Background: a robot arm drops litter into a card bin from the front. On the left, pieces can fall past the bin's front edge. A guide is to carry the left side wall further forward.

Datum: the side wall's front upper corner; x forward, z up.
- The side wall is 1.5 mm card. Its front edge runs straight down from the datum.
- The bin's front wall starts 37 mm below the datum.
- A fixed beam crosses below, from x = 27 to 56 mm, with its top at z = −37 mm. The guide must stay at least 5 mm above it.
- The bin tips rearward, so the guide swings upward from this position.
- Cover at least 50 mm ahead of the wall.
- Load: a falling piece of up to 50 g.
- Dry; five a year; must weigh almost nothing.

A falling 50 g piece only needs turning inward, so a flat flap in the side wall's own plane is enough. I cut it by laser from 1.5 mm card. Its faces then run flush with the wall, and a glued strip can bridge the joint.

At the wall the flap is 36.5 mm high, which closes the side down to the top of the front wall and gives a long edge to glue. It reaches 61.5 mm forward at its lower corner.

The lower edge rises toward the front, to 22 mm below the rim. Over the near edge of the beam it is already about 7 mm clear, and the gap grows from there. The taper also takes weight off the free end, where it would load the glued joint most. The upper edge continues the bin's rim. The two free corners have a 1 mm radius.

The part in build123d (millimetres):

```python
"""Bin flap. Lengthens the left side toward the arm, and guides litter in.

Drawn flat: x forward, y up, thickness along z. The side wall's front upper corner is at (-80.5, 225).
"""

import math
from build123d import *

BIN_FRONT = -80
BIN_TOP = 225
CARD = 1.5
TAPE = 0.5
BIN_LIP = 188
FLAP = [(-19, 203), (-23, BIN_TOP)]


def outline(*corners):
    """A closed outline through corners (x, y), or (x, y, radius) where it is rounded."""
    runs = []
    for before, here, after in zip(corners[-1:] + corners[:-1], corners, corners[1:] + corners[:1]):
        p, radius = Vector(here[:2]), here[2] if len(here) > 2 else 0
        u, v = (Vector(before[:2]) - p).normalized(), (Vector(after[:2]) - p).normalized()
        half = math.radians(u.get_angle(v)) / 2
        back = radius / math.tan(half)
        runs.append([p + u * back, p + (u + v).normalized() * (radius / math.sin(half) - radius), p + v * back] if radius else [p])
    return joined(runs)


def joined(runs):
    """A face from single points and three-point arcs, with straight lines between them."""
    edges = []
    for run, following in zip(runs, runs[1:] + runs[:1]):
        if len(run) == 3:
            edges.append(Edge.make_three_point_arc(*run))
        if (Vector(run[-1]) - Vector(following[0])).length > 1e-6:
            edges.append(Edge.make_line(run[-1], following[0]))
    face = Face(Wire(edges))
    return face if face.normal_at().Z > 0 else -face


with BuildPart() as flap:
    extrude(outline((BIN_FRONT - TAPE, BIN_TOP), (BIN_FRONT - TAPE, BIN_LIP + 0.5), *[(*corner, 1) for corner in FLAP]), CARD)

result = flap.part
```
